Two of these gears, running as a like pair, turn a motor's drive through 90° at equal speed inside a channel 43 mm wide and open below. Distances count from the point where the two axes meet. Each gear sits on a 7 mm hexagonal shaft with corners rounded to 8 mm. It is backed by a thrust bearing 16 mm across and 5 mm long that starts at 15.5 mm, or behind 1 mm of shims on the motor's side. On the wheel's side, the next bearing's flange lies at 20.5 mm. One flat of the wheel's shaft has a seat 4.2 mm across and 1 mm deep, centred at 11 mm, for an M5 screw with a dog point in the gear. The gear must be locked along its shaft with a key from below, and it has to hold the loose thrust bearing while it is lifted in. Stall torque is 2.38 N m and free speed 312 rpm, in some dust, and play in the mounts can close the mesh by 0.24 mm. The product uses eight, or 24,000 a year.

The channel sets the diameter. Thirty teeth of module 1.25 give 39.3 mm over the teeth, 1.9 mm clear of each wall. With a 6.5 mm face, the tooth force at stall is 2.38 / 0.01645 = 145 N and the root stress about 50 MPa, low for hardened 42CrMo4. Backlash of 0.35 mm leaves play when the mounts close by 0.24 mm.

Behind the teeth there is room only for the thrust bearing, so the hub stands on the toothed side. Its nose is coned at 45° so that the pair's hubs pass each other. The hub is 17.1 mm across, which gives each of two M5 set screws 5 mm of thread. They sit 120° apart, each on a flat, and at 11 mm, so that one of them meets the seat in the wheel's shaft.

A cup in the back, 16.6 mm wide and 4.8 mm deep, holds the bearing's parts during fitting.

At 24,000 a year the gear is moulded from steel powder and sintered, with teeth and hexagon bore formed in the mould. Only the set-screw holes are drilled and tapped.

The part in FreeCAD (millimetres):

```python
"""Miter gear."""

from math import acos, cos, pi, radians, sin, sqrt, tan
import FreeCAD as App
import Part
from FreeCAD import Vector

CHANNEL = 48
WALL = 2.5
INSIDE = CHANNEL / 2 - WALL
SET_SCREW = 5
HEX = 7  # drawn to h9
HEX_BORE = HEX + 0.1
HEX_MOUTH = 4.3  # radius of a bore's lead-in
FLANGE_T = 1
THRUST_H = 5
FLANGE_AT = INSIDE - FLANGE_T
MODULE, TEETH, PRESSURE_ANGLE = 1.25, 30, 20
FACE_WIDTH = 6.5
BACKLASH = 0.35  # of the pair; play in the mounts takes up to 0.24 of it, and a shim of 0.5 is worth 0.26
CONE = MODULE * TEETH / sqrt(2)  # from the apex to the heel
GEAR_SEAT = FLANGE_AT - THRUST_H  # floor of the recess for the thrust bearing
GEAR_RECESS_D, GEAR_CUP_D = 16.6, 20  # the cup holds all three parts of the thrust bearing while the gear is fitted
GEAR_DISH, GEAR_DISH_D = 18.5, 26
GEAR_BACK, GEAR_BACK_D = 20.3, 30
GEAR_NOSE, GEAR_NOSE_D = 7.2, 13.4
GEAR_HUB_D = HEX_BORE + 2 * SET_SCREW  # one diameter of thread for the set screws
GEAR_WEB, GEAR_WEB_D = 13.6, 22
SET_SCREW_AT, SET_SCREW_ANGLES = 11, (90, 210)  # each on a flat
DRAFT = 1
ORIGIN, Z = Vector(0, 0, 0), Vector(0, 0, 1)


def hexagon(flats):
    """A hexagon with its corners on the x axis."""
    radius = flats / sqrt(3)
    corners = [Vector(radius * cos(radians(a)), radius * sin(radians(a)), 0) for a in range(0, 360, 60)]
    return Part.Face(Part.makePolygon(corners + corners[:1]))


def turned(*corners):
    """The solid of revolution about z through corners (radius, z)."""
    points = [Vector(r, 0, z) for r, z in corners]
    return Part.Face(Part.makePolygon(points + points[:1])).revolve(ORIGIN, Z, 360)


def hex_bore(flats, start, end):
    """The room of a hexagon bore for a REX shaft, with a lead-in at both mouths."""
    room = hexagon(flats).translated(Vector(0, 0, start)).extrude(Vector(0, 0, end - start))
    return room.multiFuse([
        Part.makeCone(HEX_MOUTH, 0, HEX_MOUTH, Vector(0, 0, start)),
        Part.makeCone(0, HEX_MOUTH, HEX_MOUTH, Vector(0, 0, end - HEX_MOUTH)),
    ]).removeSplitter()


def on_pitch_cone(distance, height):
    """(radius, z) of a point so far from the apex; height is above the pitch cone, as measured at the heel."""
    up = height * distance / CONE
    return (distance + up) / sqrt(2), (distance - up) / sqrt(2)


def tooth_gap():
    """One gap between straight bevel teeth: the involute of the back cone, lofted toward the apex."""
    base = CONE * cos(radians(PRESSURE_ANGLE))

    def involute(radius):
        return tan(acos(base / radius)) - acos(base / radius)

    def flank(height):
        angle = (pi * MODULE + BACKLASH) / 4 / CONE + involute(CONE + height) - involute(CONE)
        return (CONE + height) * sin(angle), (CONE + height) * cos(angle) - CONE

    right = [flank(height * MODULE) for height in (-1.25, 0, 1.2)]
    left = [(-x, y) for x, y in right]
    sections = []
    for distance in (CONE - FACE_WIDTH - 1, CONE + 0.5):
        size = distance / CONE

        def place(point):
            radius, z = on_pitch_cone(distance, point[1])
            return Vector(radius, -point[0] * size, z)

        r = [place(p) for p in right]
        l = [place(p) for p in left]
        sections.append(Part.Wire([
            Part.Arc(r[0], r[1], r[2]).toShape(),
            Part.LineSegment(r[2], l[2]).toShape(),
            Part.Arc(l[2], l[1], l[0]).toShape(),
            Part.LineSegment(l[0], r[0]).toShape(),
        ]))
    return Part.makeLoft(sections, True, True)


def gear_blank():
    """The gear as moulded, before its set-screw holes. Its apex is the origin, and its back faces +z."""
    toe = CONE - FACE_WIDTH
    floor = on_pitch_cone(toe, -1.6 * MODULE)
    shoulder = GEAR_NOSE + (GEAR_HUB_D - GEAR_NOSE_D) / 2  # the two gears' noses pass each other at 45 degrees
    hub_draft, cup_draft = (depth * tan(radians(DRAFT)) for depth in (GEAR_WEB - shoulder, GEAR_BACK - GEAR_SEAT))
    gear = turned((0, GEAR_NOSE), (GEAR_NOSE_D / 2, GEAR_NOSE), (GEAR_HUB_D / 2, shoulder), (GEAR_HUB_D / 2 + hub_draft, GEAR_WEB), (GEAR_WEB_D / 2, GEAR_WEB),
                  (GEAR_WEB_D / 2 + floor[1] - GEAR_WEB, floor[1]), floor, on_pitch_cone(toe, MODULE), on_pitch_cone(CONE, MODULE),
                  (CONE * sqrt(2) - GEAR_BACK, GEAR_BACK), (GEAR_BACK_D / 2, GEAR_BACK), (GEAR_DISH_D / 2, GEAR_DISH),
                  (GEAR_CUP_D / 2 + cup_draft, GEAR_DISH), (GEAR_CUP_D / 2, GEAR_BACK), (GEAR_RECESS_D / 2 + cup_draft, GEAR_BACK), (GEAR_RECESS_D / 2, GEAR_SEAT),
                  (0, GEAR_SEAT))
    gear = gear.rotated(ORIGIN, Z, 180 / TEETH)  # the seam falls in a gap, so it splits no tooth
    gap = tooth_gap()
    gear = gear.cut([gap.rotated(ORIGIN, Z, (i + 0.5) * 360 / TEETH) for i in range(TEETH)])
    return gear.cut(hex_bore(HEX_BORE, GEAR_NOSE, GEAR_SEAT))


def set_screw_hole(angle):
    direction = Vector(cos(radians(angle)), sin(radians(angle)), 0)
    return Part.makeCylinder(SET_SCREW / 2, GEAR_HUB_D / 2 + 1, Vector(0, 0, SET_SCREW_AT), direction)


result = gear_blank().cut([set_screw_hole(angle) for angle in SET_SCREW_ANGLES])
Part.show(result)
```
